Three epoxy poles of a circuit breaker are screwed to its steel frame, each by four M10 screws at the foot and one at a stay, and every screw needs a metal thread in the epoxy: 45,000 a year. An M10 x 25 screw passes a 2 mm washer and 4 mm of sheet, so 19 mm of it enters the part, whose mouth lies level with the epoxy face that meets the sheet, in a boss 27 mm wide and 36 deep. The part is surrounded by liquid epoxy under pressure and must later hold a pull of 2 kN: a side force of 650 N acting 296 mm above the foot puts 1.5 kN on the worst of the screws, which stand 25 and 50 mm either side of the centre line, and a lift of 1,900 N adds a quarter of itself.

At 45,000 a year the part should come off an automatic lathe complete, so it is turned from free-cutting brass C360.

The thread is 21 mm deep, 2 more than the screw enters, so the screw clamps the sheet before it runs out of thread. The hole is blind, with about 4.5 mm of brass behind the drill's point, because liquid epoxy under pressure would fill an open one.

A waist, 13 mm across and 4 long, interrupts the 15 mm body. Epoxy fills it and locks the part in. At 2 kN its shoulder presses on the epoxy with 2,000 N / 44 mm² = 45 MPa, even without any bond along the sides.

Against turning, the body is knurled on both sides of the waist. With 30 N m on the screw, about half, 15 N m, reaches the insert through the thread, and on a smooth body only the epoxy's bond and the mouth's friction would resist it. If they gave, the insert would spin, and the screw could be neither tightened nor taken out. The knurl is straight, of 1 mm pitch, and rolled on the same lathe. Its crests stand 0.25 mm proud of the 15 mm body. To turn, the insert would have to shear the epoxy round them: 15 N m at a radius of 7.75 mm is 1.9 kN, and on 1,270 mm² that is only 1.5 MPa.

The flat mouth touches the sheet, so the screw's tightening force passes from brass to steel and doesn't drag on the epoxy. The body, 15.5 mm across its crests and 30 long, leaves 5.75 mm of epoxy round it and 6 mm behind it.

The part in OpenSCAD (millimetres):

```openscad
// Foot insert. Its body is knurled on both sides of the waist.

$fn = 96;
eps = 0.01;

d = 10;
pitch = 1.5;
knurl_pitch = 1;
insert_depth = 2 * d + 1;

// Straight knurl, rolled on a bar of d: its crests stand as proud as its grooves are deep.
module knurl_section(d) {
    teeth = round(PI * d / knurl_pitch);
    polygon([
        for (k = [0 : 2 * teeth - 1])
            (d / 2 + (k % 2 == 0 ? 1 : -1) * knurl_pitch / 4) * [cos(180 * k / teeth), sin(180 * k / teeth)]
    ]);
}

// The knurled body, with the waist cut into it
module insert_body(d)
    difference() {
        linear_extrude(height = 2 * d + 10)
            knurl_section(d + 5);
        translate([0, 0, d])
            rotate_extrude()
                translate([(d + 3) / 2, 0])
                    square([2, 4]);
    }

// Ends in the drill's point.
module blind_hole(d, depth, point = 140)
    rotate_extrude()
        polygon([
            [0, -eps],
            [d / 2, -eps],
            [d / 2, depth],
            [0, depth + d / 2 / tan(point / 2)]
        ]);

// Blind threads; the core drill goes two pitches deeper.
module tap(d, depth) {
    blind_hole(d - pitch, depth + 2 * pitch);
    translate([0, 0, -eps])
        cylinder(d = d, h = depth + eps);
}

difference() {
    insert_body(d);
    tap(d, insert_depth);
}
```
